Design the foot plate on which one side of a 1,325 kg alternator stands. It belongs to a welded steel frame.

Positions are from the vertical plane through the shaft (across) and from the middle of the foot (along).
1. Base: flat rail; M16 bolts 305 mm across, 142 mm either way along.
2. Some bases have their bolts 250 mm either way, or one in the middle, on the same line. The installer must find these places without measuring.
3. The sole sets the shaft height, 355 mm.
4. A web is welded on top, 386 mm long, its root from 247 to 256 mm across, leaning inward by 30°.
5. At each end of the web stands a 10 mm gusset, from 247 to 333 mm across.
6. The centre of mass lies behind the middle of the foot, so a rear bolt sees up to 10 kN, up or down, from 2 g shocks on the road.
7. Needed: 1,000 a year.

A flat plate does this job: 565 x 88 x 13 mm of S235 when finished, cut to outline from 15 mm plate and welded under web and gussets. The sole is milled down to the 13 mm after welding, when the frame no longer moves, and this sets the shaft height.

The thickness follows from the bolt's lever. The bolt sits 49 mm outside the web's root, so 10 kN bends the plate with 490 N m. Spread over a strip about 100 mm wide, 13 mm thick, that gives some 174 MPa, below the 235 MPa at which the steel yields.

The plate runs from 247 to 335 mm across, so it begins at the web's root and leaves 2 mm outside the gussets for their weld. The two holes are 18 mm for M16.

For the other bases three drill spots, 6 mm wide and 0.5 mm deep, mark the middle and 250 mm either way. The length leaves 32.5 mm beyond the outer ones.

The part in build123d (millimetres):

```python
"""Foot. Its origin lies on the sole, midway between the holes; +y is outward."""

from build123d import *

FOOT_L = 565
FOOT_W = 88
FOOT_T = 13
FOOT_EDGE_Y = 335
FOOT_HOLE_D, FOOT_HOLE_Y, FOOT_HOLE_PITCH = 18, 305, 284  # for M16; IEC 60072 frame 355: 610 across
FOOT_MARK_D, FOOT_MARK_DEPTH, FOOT_MARK_PITCH = 6, 0.5, 250  # drill spots for a base to IEC 60072 frame 355 S: 610 x 500
FOOT_HOLES, FOOT_MARKS = [(k * FOOT_HOLE_PITCH / 2, 0, FOOT_T) for k in (-1, 1)], [(k * FOOT_MARK_PITCH, 0, FOOT_T) for k in (-1, 0, 1)]
DOWN = (Align.CENTER, Align.CENTER, Align.MAX)


def drill(places, d, depth):
    """Holes into the piece that is being built, against each place's z."""
    with Locations(*places):
        Cylinder(d / 2, depth, align=DOWN, mode=Mode.SUBTRACT)


with BuildPart() as p:
    with BuildSketch():
        with Locations((0, FOOT_EDGE_Y - FOOT_HOLE_Y - FOOT_W / 2)):
            RectangleRounded(FOOT_L, FOOT_W, 2)
    extrude(amount=FOOT_T)
    drill(FOOT_HOLES, FOOT_HOLE_D, FOOT_T)
    drill(FOOT_MARKS, FOOT_MARK_D, FOOT_MARK_DEPTH)

result = p.part
```
